A gimbal ring turns in its box on two of these pins, 600 a year, each carrying up to 97 N across, or one alone 194 N endwise, when the boat slams. Measured outward from a 10 mm spot face on the bronze ring, the flat face of a brass bearing lies at 2.5 mm and has a 4.5 mm through hole, 15 mm long; inward, the ring has a 6 mm hole 5.2 mm long, beyond which a swinging bowl needs the room. The wooden box swells, so the ring needs 0.6 mm of end play at each side; friction must stay low in salt air, and the pin may not be magnetic or work loose.

Low friction asks for a slim pin. At 4.3 mm it has 0.2 mm of play in the bearing. With the ring pushed fully to the other side, the load acts about 4.1 mm from the collar, so the stress is 97 × 4.1 / 7.8 = 51 MPa, which phosphor bronze bears easily.

The 9 mm collar seats on the ring and holds the pin square. It is 1.9 mm high, which leaves the 0.6 mm of end play. Its outer edge is bevelled down to a 6.5 mm thrust face, so that end thrust rubs close to the axis, at 194 / 17 = 11 MPa.

A 5.9 mm spigot fills the ring's hole, with 0.05 mm all round for silver solder, and doesn't stand out inside. Solder can't shake loose as a thread might. The whole piece is turned from bar in one collet, with a chamfered tip that finds the bearing's hole.

CAD program (CadQuery, mm):

```python
"""Outer journal."""

import cadquery as cq

BLOCK_FACE = 127
CHAMFER = 0.5
SOLDER_GAP = 0.05
RING_R = 125
RING_T = 5.5
JOURNAL_D = 4.5
OUTER_PLAY = 0.2
OUTER_END_PLAY = 0.6
SPIGOT_D = 6
COLLAR_D = 9
THRUST_D = 6.5
COLLAR_SEAT = 124.5
OUTER_PIN_L = 7


def turned(outline):
    """A body of revolution about z, from its (r, z) outline."""
    return cq.Workplane("XZ").polyline(outline).close().revolve(360, (0, 0), (0, 1))


def outer_journal_outline():
    """From the pin's tip to the spigot's end; z = 0 is where the collar seats on the ring."""
    collar, spigot, end = BLOCK_FACE - OUTER_END_PLAY - COLLAR_SEAT, SPIGOT_D / 2 - SOLDER_GAP, RING_R - RING_T - COLLAR_SEAT
    pin, tip = (JOURNAL_D - OUTER_PLAY) / 2, collar + OUTER_PIN_L
    return [(pin - CHAMFER, tip), (pin, tip - CHAMFER), (pin, collar), (THRUST_D / 2, collar), (COLLAR_D / 2, collar - (COLLAR_D - THRUST_D) / 2),
            (COLLAR_D / 2, 0), (spigot, 0), (spigot, end + CHAMFER), (spigot - CHAMFER, end)]


outline = outer_journal_outline()

result = turned([(0, outline[0][1]), *outline, (0, outline[-1][1])])
```
